A dresser's worktop is 1830 mm long, 22 mm thick and made of three boards; this is the middle one. From the worktop's rear edge, the board behind ends at 179 mm and the board in front begins at 358 mm. Four columns stand on it, 211 mm from that rear edge, at 365 and 850 mm either side of centre, each pressing down with up to 400 N. Each has an 8 mm peg, 15 mm long, and is pulled down by a 4 mm screw from below, 18 mm from the peg: outward on the inner columns, inward on the outer ones. Side rails under the columns leave a 708 mm centre span, where 500 N may stand. The wood will move with the seasons. Make 40 a year.

Oak, 179 mm wide, matches the boards it joins. Alone, it sags 2.1 mm under 500 N at mid-span, or about 1 in 335, and glued to its neighbours it sags less.

Each long edge has four holes for 8 mm dowels, at 250 and 750 mm either side of centre, which keep the faces level while the glue sets. The peg holes are 9 mm wide and 16 mm deep, so 6 mm of wood remains below. The screw holes are 5 mm, right through. Both leave 0.5 mm all round, which gives the top a little room to creep under the columns.

The board is crosscut, its ends are rounded with a 6 mm round-over cutter in a hand-held router, and all holes are drilled in a jig. That suits a piece this long.

CAD program (CadQuery, mm):

```python
"""Worktop middle board."""

import cadquery as cq

WIDTH = 1830
DEPTH = 550
DOWEL = (8, 30)  # diameter and length
BATTEN_T = 13
WORKTOP_T = 22
WORKTOP_R = 6
BOARD, BOARD_DOWELS = (DEPTH - BATTEN_T) / 3, (-750, -250, 250, 750)  # three boards, dowelled edge to edge
INNER_X = 365
OUTER_X = 850
COLUMN = 58
CABINET_Y = -240
COLUMN_Y = CABINET_Y + COLUMN / 2
FOOT_PLAY = 1
COLUMN_SCREW, COLUMN_SCREW_X = (4, 50), 18  # up through the worktop, beside the side rail

POSTS_X, INWARD = (-OUTER_X, -INNER_X, INNER_X, OUTER_X), (1, -1, 1, -1)  # the columns, and the way from each one's peg to its screw
number = 1

rear, front = -number * BOARD, -(number + 1) * BOARD

result = (
    cq.Workplane("XY", origin=(0, (front + rear) / 2, 0))
    .box(WIDTH, BOARD, WORKTOP_T)
    .edges("|Y")
    .fillet(WORKTOP_R)
)

for side in ("<Y", ">Y"):
    result = (
        result.faces(side)
        .workplane(origin=(0, 0, 0))
        .pushPoints([(x, 0) for x in BOARD_DOWELS])
        .hole(DOWEL[0], DOWEL[1] / 2 + 1)
    )

result = (
    result.faces(">Z")
    .workplane(origin=(0, 0, 0))
    .pushPoints([(x, COLUMN_Y) for x in POSTS_X])
    .hole(DOWEL[0] + FOOT_PLAY, DOWEL[1] / 2 + 1)
    .faces(">Z")
    .workplane(origin=(0, 0, 0))
    .pushPoints([(x + way * COLUMN_SCREW_X, COLUMN_Y) for x, way in zip(POSTS_X, INWARD)])
    .hole(COLUMN_SCREW[0] + FOOT_PLAY)
)
```
